The output shaft of a steering servo is driven by a 10-tooth pinion of module 0.5, shifted +0.4, on an axis 9.5 mm away, with teeth from 11.32 to 16.6 mm above the servo's underside. It turns in two 6 x 10 x 3 mm bearings, the lower from 11.3 mm with its inner ring on a fixed boss, the upper from 21.2 mm with its outer ring in the roof, whose 6.2 mm hole round the shaft reaches up to 25.4 mm, and ends in the standard 25-tooth horn spline, 5.9 mm across, from 25.9 to 29.4 mm with an M3 screw. It carries a 2 x 8 mm dowel at 18.6 mm that reaches 7.2 mm from the axis to meet hard stops, and turns a sensor blade 3.2 x 1.9 mm, with crush ribs 2.1 mm across, whose tip is at 16 mm; from 16.6 mm a wheel comes within 4.04 mm of the axis. Stall gives 0.94 N m and a 47 N side pull on the horn; 30,000 a year, as light as possible.

Lightness points to aluminium: about 0.8 cm³ weighs 2.2 g, against 6.3 g in steel. 7075-T6 is the strong choice, turned from bar and hobbed with 28 teeth. The flanks have nothing in hand at stall, which is the price.

The lower bearing sits in the gear's underside, so it adds no height. Between its 9.994 mm seat and the tooth roots 1.18 mm of metal remains. Above, the hub is 7.2 mm across, which clears the passing wheel by 0.44 mm and holds the dowel 4.4 mm deep.

The 5.99 mm journal is larger than the spline, so the upper bearing slides on over it. An undercut lets the ring seat on the hub. A 5.3 mm neck gives the spline's cutter room to run out; round the M3 hole it sees 36 MPa in torsion at stall.

The sensor's slot lies in line with the dowel, so one jig relates stops to sensor.

CAD program (CadQuery, mm):

```python
"""Output gear."""

import math
import cadquery as cq

BODY_H = 25.4
MESHES = [(11, 32, 0.3), (11, 35, 0.3), (14, 32, 0.3), (11, 35, 0.3), (10, 28, 0.5)]
PRESSURE_ANGLE, SHIFT = 20, [0.3, 0.3, 0.3, 0.3, 0.4]  # pinions are shifted out, wheels in
BACKLASH = [0.034, 0.034, 0.03, 0.02, 0.02]  # of each mesh, half off each gear
EDGE, LEAD_IN = 0.1, 0.15
RELIEF_W, RELIEF_DEPTH = 0.25, 0.1  # undercut at the foot of the journal, so that the bearing goes home
SPLINE_TEETH, SPLINE_D, SPLINE_Z, TIP_Z, SPLINE_CHAMFER, NECK_D = 25, 5.9, 25.9, 29.4, 0.35, 5.3
SPLINE_ROOT_D, SPLINE_LAND, SPLINE_ROOT_FLAT = 5.35, 0.1, 0.08
HORN_THREAD, HORN_THREAD_L, HORN_DRILL, HORN_DRILL_L = 3, 5.5, 2.5, 7.5
BEARING_ID = 6
BEARING_OD = 10
BEARING_W = 3
OUTER_RING_D = 8.8
LOWER_BEARING_Z, UPPER_BEARING_Z, RING_RELIEF = 11.3, 21.2, 0.2
BEARING_PRESS = 0.006
JOURNAL_PLAY = 0.01
HUB_D, OUTPUT_FACE = 7.2, 5
KEY_W, KEY_L, KEY_DEPTH = 2, 3.6, 2  # the sensor blade's slot
STOP_PIN_L = 8
STOP_PIN_HOLE = 1.98
STOP_PIN_Z, STOP_PIN_REACH = 18.6, 7.2  # it stands out of the hub in line with the sensor blade's slot
STOP_PIN_DEPTH = HUB_D / 2 + STOP_PIN_L - STOP_PIN_REACH
OUTPUT_TOP = LOWER_BEARING_Z + OUTPUT_FACE
KEY_Z = LOWER_BEARING_Z + BEARING_W + RING_RELIEF


def polar(radius, radians):
    return radius * math.cos(radians), radius * math.sin(radians)


def wheel_of(gear):
    """(count, module, shift, thinning) of the wheel's teeth."""
    _, count, module = MESHES[gear - 1]
    return count, module, -SHIFT[gear - 1], BACKLASH[gear - 1] / 2


def tip_d(teeth):
    count, module, shift, _ = teeth
    return module * (count + 2 + 2 * shift)


def flank(teeth):
    """(radius, half the tooth's angle) at the root and at three points of the involute, the last just beyond the tip."""
    count, module, shift, thinning = teeth
    pitch, alpha, outer = module * count / 2, math.radians(PRESSURE_ANGLE), tip_d(teeth) / 2 + 0.02
    base, root = pitch * math.cos(alpha), pitch - module * (1.25 - shift)
    thickness = module * (math.pi / 2 + 2 * shift * math.tan(alpha)) - thinning

    def half(radius):
        roll = math.acos(min(base / radius, 1))
        return thickness / (2 * pitch) + math.tan(alpha) - alpha - math.tan(roll) + roll

    start = max(base, root)
    return [(r, half(r)) for r in (root, start, (start + outer) / 2, outer)]


def tooth_gaps(teeth, z, height):
    """All gaps of an involute gear that has a tooth on +X."""
    count = teeth[0]
    points = flank(teeth)
    left = [polar(r, math.pi / count - half) for r, half in points]
    right = [(x, -y) for x, y in left]
    gap = (
        cq.Workplane("XY", origin=(0, 0, z))
        .moveTo(*left[0])
        .lineTo(*left[1])
        .threePointArc(left[2], left[3])
        .threePointArc((points[3][0], 0), right[3])
        .threePointArc(right[2], right[1])
        .lineTo(*right[0])
        .close()
        .extrude(height)
        .val()
    )
    return (
        cq.Workplane("XY")
        .polarArray(0, 180 / count, 360, count)
        .eachpoint(lambda loc: gap.moved(loc))
    )


def relief_profile(radius, z):
    """(radius, z) of the undercut where a seat meets its shoulder, from the seat down."""
    return [(radius, z + RELIEF_W), (radius - RELIEF_DEPTH, z + RELIEF_W - RELIEF_DEPTH), (radius - RELIEF_DEPTH, z)]


def shaft_profile():
    """(radius, z) of the output shaft, from its tip down to the gear's top."""
    spline, neck, journal, journal_top = SPLINE_D / 2, NECK_D / 2, (BEARING_ID - JOURNAL_PLAY) / 2, BODY_H - EDGE
    return [(spline - SPLINE_CHAMFER, TIP_Z), (spline, TIP_Z - SPLINE_CHAMFER), (spline, SPLINE_Z), (neck, SPLINE_Z),
            (neck, journal_top), (journal - LEAD_IN, journal_top), (journal, journal_top - LEAD_IN),
            *relief_profile(journal, UPPER_BEARING_Z),
            (HUB_D / 2, UPPER_BEARING_Z), (HUB_D / 2, OUTPUT_TOP)]


def serration():
    """The corners of the spline's section: straight flanks between narrow lands and root flats."""
    pitch, land, foot = 2 * math.pi / SPLINE_TEETH, SPLINE_LAND / SPLINE_D, math.pi / SPLINE_TEETH - SPLINE_ROOT_FLAT / SPLINE_ROOT_D
    tooth = [(SPLINE_ROOT_D, -foot), (SPLINE_D, -land), (SPLINE_D, land), (SPLINE_ROOT_D, foot)]
    return [polar(across / 2, k * pitch + angle) for k in range(SPLINE_TEETH) for across, angle in tooth]


outer, seat = tip_d(wheel_of(5)) / 2, (BEARING_OD - BEARING_PRESS) / 2
profile = [(0, KEY_Z), (OUTER_RING_D / 2, KEY_Z), (OUTER_RING_D / 2, KEY_Z - RING_RELIEF), (seat, KEY_Z - RING_RELIEF),
           (seat, LOWER_BEARING_Z + 3 * EDGE), (seat + 3 * EDGE, LOWER_BEARING_Z), (outer, LOWER_BEARING_Z), (outer, OUTPUT_TOP),
           *shaft_profile()[::-1], (0, TIP_Z)]
gear = cq.Workplane("XZ").polyline(profile).close().revolve(360, (0, 0), (0, 1))
gear = gear.cut(tooth_gaps(wheel_of(5), LOWER_BEARING_Z, OUTPUT_FACE))

spline_gaps = (
    cq.Workplane("XY", origin=(0, 0, SPLINE_Z))
    .circle(HUB_D / 2)
    .polyline(serration())
    .close()
    .extrude(TIP_Z - SPLINE_Z)
)
gear = gear.cut(spline_gaps)

tip = cq.Workplane("XY", origin=(0, 0, TIP_Z))
gear = gear.copyWorkplane(tip).cskHole(HORN_THREAD, HORN_THREAD + 4 * EDGE, 90, HORN_THREAD_L)
gear = gear.copyWorkplane(tip).hole(HORN_DRILL, HORN_DRILL_L)

key = cq.Workplane("XY", origin=(0, 0, KEY_Z)).slot2D(KEY_L, KEY_W).extrude(KEY_DEPTH)
gear = gear.cut(key)

gear = (
    gear.copyWorkplane(cq.Workplane("YZ", origin=(HUB_D / 2, 0, STOP_PIN_Z)))
    .cskHole(STOP_PIN_HOLE, STOP_PIN_HOLE + 4 * EDGE, 90, STOP_PIN_DEPTH)
)

result = gear
```
